Hirers want their own action camera on top of the drone's nose. Design the piece that carries it.

Measure from the axis of a fixed cross spacer, y aft and z up. The spacer is 5 mm round and 19 mm long, between two upright plates. Behind it lies the roof, 2 mm thick, with its top at z 0.7 and its front edge at y 7.5. Two M3 screw heads, 5.7 mm across, sit on the roof at (±12.5, 20). The pilot's camera swings below, so stay above z −5.

The action camera weighs up to 160 g. Its foot has two fingers, 3 mm thick and 6.2 mm between centres, rounded to 15 mm, with a 5 mm bolt. In a knock of 25 g its weight acts about 40 mm above the spacer. It must not nod in flight. 2,000 a year.

A knock of 25 g puts 0.16 × 245 = 39 N at 40 mm, or 1.6 N m, about the spacer. A round bar alone cannot stop the mount from turning, so the roof's edge has to.

A lip 3.5 mm thick hooks under the roof and stops forward nodding. A step above it rests on the roof and stops it backward. About 10 mm behind the axis the lip sees some 160 N, spread over its 18.8 mm width. It will flex, and a test must show that it holds.

I mould it in TPU, which cushions the camera and damps vibration. The body fills the 19 mm between the plates with 0.2 mm to spare, and the spacer passes through a 5 mm bore.

Two thin ears reach back and ring the screw heads with 5.8 mm holes. The screws still seat on metal, and the ears keep the mount in place.

Three prongs, nominally 3 mm thick with 3.2 mm gaps, take the camera's fingers. They taper by 0.5° a side to leave the mould. Their 5.1 mm holes are plain, and an action camera's bolt usually finds its nut in the mount: with the holes alone it would have nothing to screw into. So the left prong has a boss, flush with the body's side, with a six-sided pocket 2.7 mm deep for an M5 nut. That leaves 2 mm of the prong under the nut. The pocket is 7.7 mm across flats and the nut at least 7.78 mm, so the TPU grips it and keeps it from turning. Each mount comes with its nut pushed in. The mould's side core for the bolt holes also shapes the boss and its pocket.

CAD program (build123d, mm):

```python
"""Action camera mount."""

from math import radians, tan
from build123d import *

SIDES = (1, -1)
FOOT_H = 10
TOP_T = 2
INSIDE_H = 35
Z_ARM = FOOT_H
Z_TOP = Z_ARM + INSIDE_H
Z_ROOF = Z_TOP + TOP_T
SPACER_D = 5
FRONT_POST = (12.5, -56)


def mirrored(x, y):
    return [(side * x, y) for side in SIDES]


PIVOT_Y, PIVOT_Z = -80, 31
HIGH_SPACER = (4, 15.3)
PRONG_T, PRONG_GAP, PRONG_R, PRONG_HOLE_D, PRONG_AT = 3, 3.2, 7.5, 5.1, (3.5, 11.7)
MOUNT_W, MOUNT_FRONT, MOUNT_STEP, MOUNT_BACK, MOUNT_LOW, MOUNT_HIGH = 18.8, -4.2, 7, 11, -3.8, 4
HOOK_END, HOOK_LOW = 14, -4.8  # the lip under the top plate, which keeps the mount from nodding
EAR_T, EAR_R, EAR_HOLE_D = 1.5, 4.2, 5.8  # the ears ring the screw heads, which seat on the plate
PRONG_DRAFT = 0.5
NUT_AF, NUT_DEPTH, NUT_BOSS_D, NUT_BOSS_H = 7.7, 2.7, 12, 2  # pocket that grips the bolt's M5 nut, and its boss, whose foot is sunk in the left prong
MOUNT_SEAT = Z_ROOF - PIVOT_Z - HIGH_SPACER[1]


def outline(corners):
    """A polygon whose corners (x, y, radius) are rounded."""
    with BuildSketch() as sketch:
        Polygon(*[corner[:2] for corner in corners], align=None)
        for x, y, radius in corners:
            if radius:
                fillet(sketch.vertices().sort_by_distance((x, y, 0))[0], radius)
    face = sketch.face()
    return face if face.normal_at().Z > 0 else -face


def other_side(corners):
    return [(-x, y, radius) for x, y, radius in reversed(corners)]


def symmetric(half):
    return outline(half + other_side(half))


ear_x, ear_y = FRONT_POST[0], FRONT_POST[1] - PIVOT_Y - HIGH_SPACER[0]
under = MOUNT_SEAT - TOP_T
hook = [(MOUNT_STEP, HOOK_LOW, 0), (HOOK_END, HOOK_LOW, 1), (HOOK_END, under - 0.6, 0), (HOOK_END - 1, under, 0), (MOUNT_STEP, under, 0)]
side = Plane.YZ * outline([(MOUNT_FRONT, MOUNT_LOW, 2.5), *hook, (MOUNT_STEP, MOUNT_SEAT, 0), (MOUNT_BACK, MOUNT_SEAT, 0), (MOUNT_BACK, MOUNT_HIGH, 0), (MOUNT_FRONT, MOUNT_HIGH, 0)])
half = [(MOUNT_W / 2, MOUNT_STEP, 0), (ear_x + EAR_R, ear_y - EAR_R, 3), (ear_x + EAR_R, ear_y + EAR_R, 4), (ear_x - EAR_R, ear_y + EAR_R, 4), (ear_x - 2 * EAR_R, MOUNT_BACK + 3, 2)]
ears = Pos(0, 0, MOUNT_SEAT) * symmetric(half)
lean = tan(radians(PRONG_DRAFT))
tip = PRONG_AT[1] + PRONG_R
taper = Plane.XZ * symmetric([(PRONG_T / 2 + lean * (PRONG_AT[1] - MOUNT_HIGH), MOUNT_HIGH, 0), (PRONG_T / 2 - lean * (PRONG_R + 1), tip + 1, 0)])
with BuildPart() as prong:
    with BuildSketch(Plane.YZ):
        with Locations(PRONG_AT):
            Circle(PRONG_R)
            Rectangle(2 * PRONG_R, PRONG_AT[1] - MOUNT_HIGH, align=(Align.CENTER, Align.MAX))
            Circle(PRONG_HOLE_D / 2, mode=Mode.SUBTRACT)
    extrude(amount=PRONG_T, both=True)
    extrude(taper, 2 * PRONG_R, both=True, mode=Mode.INTERSECT)
with BuildPart() as mount:
    extrude(side, MOUNT_W / 2, both=True)
    chamfer(mount.edges().filter_by(Axis.Y).group_by(Axis.Z)[-1], 1.5)
    extrude(ears, EAR_T)
    with GridLocations(PRONG_T + PRONG_GAP, 0, 3, 1):
        add(prong.part)
    with Locations(Pos(MOUNT_W / 2, *PRONG_AT) * Rot(0, 90, 0)):
        Cone(NUT_BOSS_D / 2 + lean * NUT_BOSS_H, NUT_BOSS_D / 2, NUT_BOSS_H, align=(Align.CENTER, Align.CENTER, Align.MAX))
    with BuildSketch(Plane.YZ.offset(MOUNT_W / 2)):
        with Locations(PRONG_AT):
            RegularPolygon(NUT_AF / 2, 6, major_radius=False)
    extrude(amount=-NUT_DEPTH, mode=Mode.SUBTRACT)
    with Locations(Plane.YZ):
        Hole(SPACER_D / 2)
    with Locations(mirrored(ear_x, ear_y)):
        Hole(EAR_HOLE_D / 2)

result = mount.part
```
